This is the upper housing of a six-outlet power strip. Datum: middle of the strip at table level, x lengthwise, z up.

- Six plug recesses from x = -143.5 at 45 mm pitch: hexagonal, 37 × 21.5 mm, 45° flanks, 17.5 mm deep from z = 40. Holes for 4 mm pins at ±9.5 mm on the centre line, and earth at y = -5.
- Base: meets it at z = 14, 341 × 47 mm, R8.5 corners. Its lip starts 1.2 mm inside the outline and rises to z = 15.2.
- 2.9 mm screws, seats at z = 20: base at (±162, ±15.5), (-76, 6.5), (59, 6.5); inner carrier at (-121, -6.5), (59, -6.5).
- Snap-in switch at x = 130.5: body 20 × 27.5 mm, 2 mm panel, bezel 1.5 mm high, to stay below the top.
- 7 mm cord leaves at z = 14 through a sleeve with 9.5 mm neck and 13 mm flange. A clamp at x = 156, screws at y = ±7.5, presses it upward to 5.7 mm; pull 60 N.
- Plug push 75 N; 125 °C ball pressure; flame resistant.
- 150,000 a year.

The ball-pressure test rules out ABS, so the shell is injection moulded in PC V0. Everything lies along one draw: the cavity forms the outside and the wells, the core the inside and the bosses.

Walls are 2 mm, and 1.5 mm round the wells. The wells open by 1° toward the mouth and the sides lean in by 3°, so both release. At 75 N over a well's 640 mm² floor, a plain 1.5 mm plate spanning 21.5 mm sees about 12 MPa.

The wells' pointed ends leave triangular gaps, and the inner 6.2 mm bosses stand there without lengthening the pitch. Pilot holes are 2.4 mm for the 2.9 mm screws. A 1 mm skirt overlaps the base's lip.

The switch sits in a dish 2 mm deep, which hides its 1.5 mm bezel below the rim. Two saddles back the cord against the clamp, and a web ties them to the end wall and stops the sleeve's flange from being pushed in.

CAD program (CadQuery, mm):

```python
"""Shell."""

from math import cos, radians, tan
import cadquery as cq

PIN_SPACING = 19
EARTH_OFFSET = 5
WELL_LENGTH, WELL_WIDTH, WELL_DEPTH, ENTRY_D, ENTRY_CHAMFER = 37, 21.5, 17.5, 4.8, 0.4
WELL_TIP_R, WELL_CORNER_R, MOUTH_R, FLANK = 5, 6, 0.8, 45
POLE_X = PIN_SPACING / 2
LIVE_HOLES = [(POLE_X, 0), (-POLE_X, 0)]  # line, neutral
EARTH_HOLE = (0, -EARTH_OFFSET)
LENGTH, WIDTH, HEIGHT, CORNER_R = 341, 47, 40, 8.5
SEAM_Z = 14
FLARE = 3
TOP_R = 1.5
SOCKETS, PITCH, FIRST_X = 6, 45, -143.5
SOCKET_X = [FIRST_X + i * PITCH for i in range(SOCKETS)]
GAP_X = [x + PITCH / 2 for x in SOCKET_X[:-1]]
WALL, WELL_WALL, RIB = 2, 1.5, 1.3
DRAFT, RIB_DRAFT, ROOT_R, PLAY, LEAD_IN = 1, 0.5, 0.5, 0.2, 0.5
SKIRT, BASE_WALL, LIP_HEIGHT = 1, 2.2, 1.2  # stepped rim
CEILING_Z = HEIGHT - WALL
WELL_UNDER_Z = HEIGHT - WELL_DEPTH - WELL_WALL
PILOT_D = 2.4
BOSS_D = 6.2
END_SCREW_X, END_SCREW_Y, MID_SCREW_Y = 162, 15.5, 6.5
TOWER_Z = 20
TIE_LENGTH = 6.2
END_SCREWS = [(x, y) for x in (-END_SCREW_X, END_SCREW_X) for y in (END_SCREW_Y, -END_SCREW_Y)]
CASE_SCREWS = [*END_SCREWS, (GAP_X[1], MID_SCREW_Y), (GAP_X[4], MID_SCREW_Y)]
CARRIER_SCREWS = [(GAP_X[0], -MID_SCREW_Y), (GAP_X[4], -MID_SCREW_Y)]
SWITCH_X, DISH_MOUTH, DISH_FLOOR, DISH_DEPTH, DISH_BULGE = 130.5, (32, 38.5, 5), (27, 34.5, 3.5), 2, 0.7
CASE = (20, 27.5)
PANEL_Z = HEIGHT - DISH_DEPTH
CORD_D = 7
NECK_D = 9.5
FLANGE_D = 13
FLANGE = 2
GROMMET_BACK = -(BASE_WALL + PLAY + FLANGE)
CLAMP_X = 156
CLAMP_SPACING = 15
CLAMP_WIDTH = 7
SADDLE = 1.7
TOOTH_PITCH = 2.1
SQUEEZE = 1.3
CLAMP_SCREWS = [(CLAMP_X, s * CLAMP_SPACING / 2) for s in (1, -1)]
CLAMP_GAP = CORD_D - SQUEEZE
SADDLE_Z = SEAM_Z + CLAMP_GAP / 2


def level(z):
    return cq.Workplane("XY", origin=(0, 0, z))


def hexagon(length, width, tip_r, corner_r, flank=FLANK):
    """The Swiss outline: two flats, and flanks that meet in round tips."""
    tip = length / 2 + tip_r * (1 / cos(radians(flank)) - 1)
    flat = tip - width / 2 * tan(radians(flank))
    points = [(tip, 0), (flat, width / 2), (-flat, width / 2), (-tip, 0), (-flat, -width / 2), (flat, -width / 2)]
    return (
        cq.Sketch()
        .polygon([*points, points[0]])
        .vertices(">Y or <Y")
        .fillet(corner_r)
        .reset()
        .vertices(">X or <X")
        .fillet(tip_r)
        .reset()
    )


def well_outline(grown):
    return hexagon(WELL_LENGTH + 2 * grown, WELL_WIDTH + 2 * grown, WELL_TIP_R + grown, WELL_CORNER_R + grown)


def housing_outline(inset):
    return cq.Sketch().rect(LENGTH - 2 * inset, WIDTH - 2 * inset).vertices().fillet(CORNER_R - inset).reset()


def at_sockets(z):
    return level(z).pushPoints([(x, 0) for x in SOCKET_X])


def tie_ribs():
    """From each corner's boss into the side wall."""
    return (
        level(CEILING_Z)
        .rarray(2 * END_SCREW_X, 2 * END_SCREW_Y + TIE_LENGTH, 2, 2)
        .rect(RIB, TIE_LENGTH)
        .extrude(TOWER_Z + WALL - CEILING_Z, taper=RIB_DRAFT)
    )


def cord_hole():
    return cq.Workplane("YZ", origin=(LENGTH / 2, 0, SEAM_Z)).circle(NECK_D / 2).extrude(1.5 * WALL, both=True)


def dish():
    """The switch's recess: sloping, slightly bowed sides round a flat floor."""
    outlines = []
    for z, (length, width, radius) in ((HEIGHT, DISH_MOUTH), (PANEL_Z, DISH_FLOOR)):
        x, y = length / 2 - DISH_BULGE, width / 2 - DISH_BULGE
        bowed = (
            cq.Workplane("XY")
            .moveTo(x, y)
            .sagittaArc((x, -y), DISH_BULGE)
            .sagittaArc((-x, -y), DISH_BULGE)
            .sagittaArc((-x, y), DISH_BULGE)
            .sagittaArc((x, y), DISH_BULGE)
            .close()
            .val()
        )
        outline = cq.Sketch().face(bowed).vertices().fillet(radius).reset()
        outlines.append(outline.moved(cq.Location(cq.Vector(0, 0, z))))
    return cq.Workplane("XY", origin=(SWITCH_X, 0, 0)).placeSketch(*outlines).loft()


mouth = WELL_DEPTH * tan(radians(DRAFT))
recess = dish()

shell = (
    level(SEAM_Z)
    .placeSketch(housing_outline(0))
    .extrude(HEIGHT - SEAM_Z, taper=FLARE)
    .faces(">Z")
    .edges()
    .fillet(TOP_R)
)
cavity = (
    level(SEAM_Z)
    .placeSketch(housing_outline(WALL))
    .extrude(CEILING_Z - SEAM_Z, taper=FLARE)
    .faces(">Z")
    .edges()
    .fillet(ROOT_R)
)
# rebate for the base's lip
rebate = level(SEAM_Z).placeSketch(housing_outline(SKIRT)).extrude(LIP_HEIGHT)
shell = shell.cut(cavity).cut(rebate)

# Wells of the Type 13 sockets
well_walls = (
    at_sockets(CEILING_Z)
    .placeSketch(well_outline(WELL_WALL + mouth))
    .extrude(WELL_UNDER_Z - CEILING_Z, taper=DRAFT)
    .faces("<Z")
    .edges()
    .chamfer(LEAD_IN)  # leads the carrier on
)
wells = (
    at_sockets(HEIGHT)
    .placeSketch(well_outline(mouth))
    .extrude(-WELL_DEPTH, taper=DRAFT)
    .faces("<Z")
    .edges()
    .fillet(ROOT_R)
)
entries = (
    level(WELL_UNDER_Z)
    .pushPoints([(x + dx, dy) for x in SOCKET_X for dx, dy in (*LIVE_HOLES, EARTH_HOLE)])
    .circle(ENTRY_D / 2)
    .extrude(WELL_WALL)
)
shell = shell.union(well_walls).cut(wells).cut(entries)
shell = (
    shell.edges("%CIRCLE")
    .filter(lambda e: abs(e.Center().z - (HEIGHT - WELL_DEPTH)) < 0.01 and abs(e.radius() - ENTRY_D / 2) < 0.01)
    .chamfer(ENTRY_CHAMFER)
)

# Dish and panel cut-out of the switch
shell = shell.union(recess.translate((0, 0, -WALL))).cut(recess)
rims = [edge for wire in shell.faces(">Z").val().innerWires() for edge in wire.Edges()]
shell = shell.newObject(rims).fillet(MOUTH_R)
shell = shell.cut(level(PANEL_Z).moveTo(SWITCH_X, 0).rect(CASE[0] + PLAY, CASE[1] + PLAY).extrude(-WALL))

# Screw bosses and the cord's two saddles
shell = shell.union(
    level(CEILING_Z)
    .pushPoints([(CLAMP_X - TOOTH_PITCH, 0), (CLAMP_X + TOOTH_PITCH, 0)])
    .rect(SADDLE, CLAMP_SPACING)
    .extrude(SADDLE_Z - CEILING_Z, taper=RIB_DRAFT)
)
# A web backs the sleeve's flange, and leads a pull on the cord from the saddles into the end wall
for reach, end in ((GROMMET_BACK, SEAM_Z + CORD_D / 2), (-WALL, SEAM_Z + FLANGE_D / 2 + ROOT_R)):
    start = CLAMP_X - CLAMP_WIDTH / 2
    length = LENGTH / 2 + reach - start
    shell = shell.union(
        level(CEILING_Z)
        .moveTo(start + length / 2, 0)
        .rect(length, SADDLE)
        .extrude(end - CEILING_Z, taper=RIB_DRAFT)
    )
shell = shell.union(tie_ribs())
for places, end in ((CASE_SCREWS + CARRIER_SCREWS, TOWER_Z), (CLAMP_SCREWS, SADDLE_Z)):
    bosses = level(CEILING_Z).pushPoints(places).circle(BOSS_D / 2).extrude(end - CEILING_Z, taper=RIB_DRAFT)
    pilots = level(end).pushPoints(places).circle(PILOT_D / 2).extrude(CEILING_Z - end, taper=RIB_DRAFT)
    shell = shell.union(bosses).cut(pilots)
shell = shell.cut(cord_hole())

result = shell
```
